Inside an underwater sound projector, a stack of ring magnets and a steel pole plate is glued into a steel pot. One piece through the middle has to draw that stack home while the glue is wet, and then guide the piston's rod for life.

Datum: the piece's rear end, z = 0. The pot has an M30 x 1.5 thread from z = 0 to 16, then a 36 mm bore. The magnets' bore is 37, the pole plate's 36. A recess in the pole plate, 51 mm across, has its floor at z = 118 and its mouth at z = 124. The rod is 15.96 mm and moves 9.5 mm each way at most. It runs in two dry bushes, 16 x 18 x 20, that need H7 seats. Rubber buffers, 30 mm across, are glued to both ends.

The piece must not bridge the magnets' field. The moving parts weigh 4 kg; expect about 125 °C. Six a year.

A steel sleeve would short the magnets through their own bore, so I choose phosphor bronze, which is non-magnetic and stands the heat. It is turned, threaded and bored from bar.

The sleeve works as a long hollow screw. Its M30 end grips the pot, and a flange, 50 mm across and 6 thick, pulls on the pole plate's recess and ends flush with its mouth. The shoulder ahead of the thread stops 1 mm short of the pot's bore step, so the flange seats first. The 35.96 mm shank centres the pole plate. Two 4 mm holes in the flange take a pin spanner. At 125 °C the bronze grows about 0.1 mm more than the steel and magnets it clamps, so the flange goes slack, and only the glue and the magnets' own pull hold the stack. The M30 thread therefore takes thread-locker rated for 150 °C or more, or the piston's shaking could unscrew the sleeve.

The bushes sit at the very ends, 104 mm apart between centres, which keeps the rod's tilt small. Between their 18 mm seats the bore is 17, so the rod touches only the bushes.

The part in CadQuery (millimetres):

```python
"""Guide sleeve."""

import cadquery as cq

SLEEVE_D, SLEEVE_L, SLEEVE_THREAD, SLEEVE_FLANGE_D, SLEEVE_FLANGE_T = 36, 124, 16, 50, 6
BUSH_D = 18
BUSH_L = 20
SLEEVE_RELIEF = 3.15

r, seat, neck, top = SLEEVE_D / 2 - 0.02, BUSH_D / 2, SLEEVE_L - SLEEVE_FLANGE_T, SLEEVE_L
shoulder = SLEEVE_THREAD + 1
flange = SLEEVE_FLANGE_D / 2

sleeve = (
    cq.Workplane("XZ")
    .polyline([
        (seat, 0.5), (seat + 0.5, 0),
        (15 - 1, 0), (15, 1),
        (15, shoulder - SLEEVE_RELIEF), (13.9, shoulder - SLEEVE_RELIEF), (13.9, shoulder),
        (r - 0.5, shoulder), (r, shoulder + 0.5),
        (r, neck),
        (flange - 0.5, neck), (flange, neck + 0.5),
        (flange, top - 0.5), (flange - 0.5, top),
        (seat + 0.5, top), (seat, top - 0.5),
        (seat, top - BUSH_L), (8.5, top - BUSH_L), (8.5, BUSH_L), (seat, BUSH_L),
    ])
    .close()
    .revolve(360, (0, 0, 0), (0, 1, 0))
    .faces(">Z")
    .workplane(origin=(0, 0, SLEEVE_L))
    .pushPoints([(20, 0), (-20, 0)])
    .hole(4, 4)
)

result = sleeve
```
